In a waterjet's bearing housing, the propulsive thrust has to get from the shaft's shoulder into a ball bearing. A grease seal sits between the two and needs something to run on.

Measured along the shaft from the bearing's inner ring:
- The seal, for a 50 mm track, occupies 8 to 16 mm.
- The housing narrows to a 44 mm bore at 26 mm.
- The shaft is 35.01 mm across up to its shoulder, which is 40 mm across with a 0.5 mm chamfer. The shoulder can be placed to suit.

Load and motion: 9.5 kN of thrust at 3,800 rpm, for at least 4,000 hours. The seal has a PTFE lip. Grease lies on one side, and salt water may leak in on the other. Quantity: 40 a year.

Two jobs meet in one plain ring: its ends carry thrust and its outside is a seal track.

At 50 mm and 3,800 rpm the lip rubs at 10 m/s. A soft shaft steel would groove, and plain bearing steel would rust where salt water leaks in. So the ring is turned from 420 stainless, hardened, and ground all over.

The length is 20 mm. The seal's 8 to 16 mm lies well inside it, and 6 mm stays free before the housing narrows. Grinding keeps both ends parallel, as any tilt would load one side of the bearing.

The bore is 35.04 mm, a 0.03 mm slide fit that clamping holds still. Three of the four edges are broken by only 0.3 mm, to save bearing face: the shoulder touches between 35.6 and 39 mm, about 197 mm², and 9.5 kN gives 48 MPa.

On the outside of the shoulder end, 0.3 mm is too little. That end goes first through the seal, which already sits in the housing, and the free lip can be smaller than the 49.4 mm end face that such an edge leaves: it would catch the PTFE and cut or fold it. So this edge has a smooth lead-in, 3 mm long at 30° to the axis, down to 46.5 mm. It stops 1 mm short of the seal and leaves the shoulder's contact face whole.

CAD program (CadQuery, mm):

```python
"""Thrust collar. Passes the thrust from the shaft's shoulder to the bearings; a grease seal runs on it."""

import cadquery as cq

THRUST = (35, 100, 25)
GREASE_SEAL = (50, 68, 8)
COLLAR_L = 20
LEAD_IN = (46.5, 3)  # end diameter and length, polished smooth into the track: the shoulder end goes first through the fitted seal


def ring(bore, outside, low, high, edge=0.5):
    """The outline of a ring with its four edges broken."""
    a, b = bore / 2, outside / 2
    return [(a + edge, low), (b - edge, low), (b, low + edge), (b, high - edge), (b - edge, high), (a + edge, high), (a, high - edge), (a, low + edge)]


THRUST_COLLAR = ring(THRUST[0] + 0.04, GREASE_SEAL[0], 0, COLLAR_L, 0.3)
THRUST_COLLAR[3:5] = [(GREASE_SEAL[0] / 2, COLLAR_L - LEAD_IN[1]), (LEAD_IN[0] / 2, COLLAR_L)]  # in place of the outer edge at the shoulder

result = cq.Workplane("XZ").polyline(THRUST_COLLAR).close().revolve(360, (0, 0, 0), (0, 1, 0))
```
